Under a robot's uniform sleeve, the lower half of the upper arm needs a smooth cover, so that cloth can't catch in the joints.

Datum: shoulder centre, arm level; x along the arm, y across, z up.
- Support: a beam 48 mm wide, underside at z -45, with M3 threads on its centre line at x 90 and 108, 8 mm deep.
- Inside, a joint ring reaches y ±42 at x 72 to 80.
- A turning bracket ends at x 71. The elbow's ring begins at x 220.
- The upper half of the cover meets this one at z 0. It is held by two 2.9 mm tapping screws at x 120, y ±42, which reach 6.5 mm down.
- The forearm folds by 135° about a vertical axis at x 258, to one side on left arms and to the other on right arms. Its cover keeps to its own side of the plane that halves the fold; so must this one.
- The sleeve's inside is at y ±56 and z -66 where it is tightest.

It bears only the upper half and the sleeve. One piece must serve both arms; 220 a year.

One piece for both arms means that it has to be symmetrical across y. It is a half shell with a 1.8 mm wall, sintered from PA12. At 220 a year that avoids a mould, and the inner posts come with it.

The shell is 96 mm wide and reaches down to z -56, inside the sleeve and outside the joint ring. It runs from x 74 to 206, so the turning bracket has 3 mm of air.

The fold decides the rear end. The halving plane stands at 22.5° to the arm. Both rear corners are cut parallel to it, starting 6 mm before the elbow's axis, which leaves 2.3 mm to the plane. Both are cut because the forearm folds to either side.

Two 11 mm posts reach up to the beam. Their M3 screws go in from below, with the heads sunk inside the posts where cloth can't catch. A 4 mm land under each head lets an M3x10 bite 6 mm into the beam. At the parting line two blocks with 2.3 mm holes, 10 mm deep, take the tapping screws.

CAD program (CadQuery, mm):

```python
"""Upper arm under cover."""

import math
import cadquery as cq

METRIC = {3: (0.5, 3.4, 5.5, 2.5)}
RING_GAP = 1
UPPER_ARM = 258
TWIST_FACE = 71
ELBOW_FACE = -40
BEAM_STEP = 6
COVER_SCREWS = (90, 108)
UPPER_COVER = [(60, -56, 61, 48, 48, 2.3), (100, -56, 53.5, 48, 48, 2.3), (140, -54, 48, 48, 48, 2.4), (215, -52, 42, 47, 47, 2.8)]
COVER_JOIN = (120, 42)
ELBOW_RANGE = (-15, 135)


def through(rows, count):
    """Rows at even steps along a fair curve that follows the given ones."""
    steps = [math.hypot(b[0] - a[0], max(abs(v - u) for u, v in zip(a[1:], b[1:]))) for a, b in zip(rows, rows[1:])]
    run, out = [0], []
    for h in steps:
        run.append(run[-1] + h)
    rates = [[(v - u) / h for u, v in zip(a, b)] for a, b, h in zip(rows, rows[1:], steps)]
    slopes = [rates[0], *([2 * p * q / (p + q) if p * q > 0 else 0 for p, q in zip(a, b)] for a, b in zip(rates, rates[1:])), rates[-1]]
    for i in range(count):
        s = i * run[-1] / (count - 1)
        k = min(sum(r <= s for r in run), len(steps)) - 1
        t, h = (s - run[k]) / steps[k], steps[k]
        out.append([(1 + 2 * t) * (1 - t) ** 2 * a + t * (1 - t) ** 2 * h * p + t * t * (3 - 2 * t) * b + t * t * (t - 1) * h * q
                    for a, b, p, q in zip(rows[k], rows[k + 1], slopes[k], slopes[k + 1])])
    for _ in range(3):
        out = [out[0], *([(p + 2 * q + r) / 4 for p, q, r in zip(*three)] for three in zip(out, out[1:], out[2:])), out[-1]]
    return out


def spot(row, angle):
    """The point of a row at that angle from +x."""
    z, x0, x1, front, back, n = row
    c, s = math.cos(angle), math.sin(angle)
    r = (abs(c) ** n + abs(s) ** n) ** (-1 / n)
    y = (back if s > 0 else front) * r * s
    return cq.Vector((x0 + x1) / 2 + (x1 - x0) / 2 * r * c, y, z)


def ring_net(rows, count=40, around=48):
    """A body all round; the first and last column meet at its back."""
    return [[spot(row, math.pi * (0.5 + 2 * (k % around) / around)) for k in range(around + 1)] for row in through(rows, count)]


def normals(net):
    def slope(v, k):
        if 0 < k < len(v) - 1:
            return v[k + 1] - v[k - 1]
        if (v[0] - v[-1]).Length < 1e-6:
            return v[1] - v[-2]
        return v[1] * 4 - v[0] * 3 - v[2] if k == 0 else v[-1] * 3 - v[-2] * 4 + v[-3]
    columns = list(zip(*net))
    return [[slope(line, j).cross(slope(columns[j], i)).normalized() for j in range(len(line))] for i, line in enumerate(net)]


def sunk(net, depth):
    """The net that lies so deep under this one."""
    return [[p - n * depth for p, n in zip(*pair)] for pair in zip(net, normals(net))]


def surface(net):
    return cq.Face.makeSplineApprox(net, tol=0.08, minDeg=3)


def rims(face):
    """The free edges of a face: four of a patch, two of a tube."""
    edges = face.Edges()
    return [e for e in edges if e.IsClosed()] or edges


def wall(net, depth, thickness):
    """A solid of even thickness under a net."""
    faces = [surface(sunk(net, d)) for d in (depth, depth + thickness)]
    sides = [cq.Face.makeRuledSurface(*pair) for pair in zip(*map(rims, faces))]
    return cq.Solid.makeSolid(cq.Shell.makeShell(faces + sides)).fix()


def row_at(rows, z):
    return min(through(rows, 400), key=lambda row: abs(row[0] - z))


def arm_point(p):
    """Rows along an arm count height across and depth from the front."""
    return cq.Vector(p.z, p.y, p.x)


BEAM_UNDER = ELBOW_FACE + RING_GAP


def cover_wall(rows):
    return wall([[arm_point(p) for p in line[::-1]] for line in ring_net(rows, 20)], 0, 1.8)


def elbow_relief(body, at, way):
    """Wedges that let the covers pass each other when the elbow folds."""
    slope = math.tan(math.radians(ELBOW_RANGE[1] / 2))
    for s in (-1, 1):
        wedge = (
            cq.Workplane("XY")
            .polyline([(at, 0), (at + way * 70 * slope, s * 70), (at, s * 70)])
            .close()
            .extrude(80, both=True)
        )
        body = body.cut(wedge)
    return body


COVER_JOINS = [(COVER_JOIN[0], s * COVER_JOIN[1]) for s in (-1, 1)]

x0, x1 = TWIST_FACE + 3, UPPER_ARM - 52
lower_half = cq.Workplane("XY").box(x1 - x0, 120, 70).translate(((x0 + x1) / 2, 0, -35))
cover = cq.Workplane(obj=cover_wall(UPPER_COVER)).intersect(lower_half)
cover = elbow_relief(cover, UPPER_ARM - 6, -1)

joins = cq.Workplane("XY").pushPoints(COVER_JOINS)
cover = cover.union(joins.rect(9, 10).extrude(-10))
cover = cover.cut(cq.Workplane("XY").pushPoints(COVER_JOINS).circle(2.3 / 2).extrude(-10))

seat = BEAM_UNDER - BEAM_STEP
for x in COVER_SCREWS:
    boss = cq.Workplane("XY", origin=(x, 0, seat)).circle(11 / 2).extrude(row_at(UPPER_COVER, x)[1] + 1 - seat)
    below = cq.Workplane("XY", origin=(x, 0, seat - 25))
    cover = (
        cover.union(boss)
        .cut(below.circle(METRIC[3][1] / 2).extrude(30))
        .cut(below.circle((METRIC[3][2] + 0.6) / 2).extrude(21, combine=False))
    )

result = cover
```
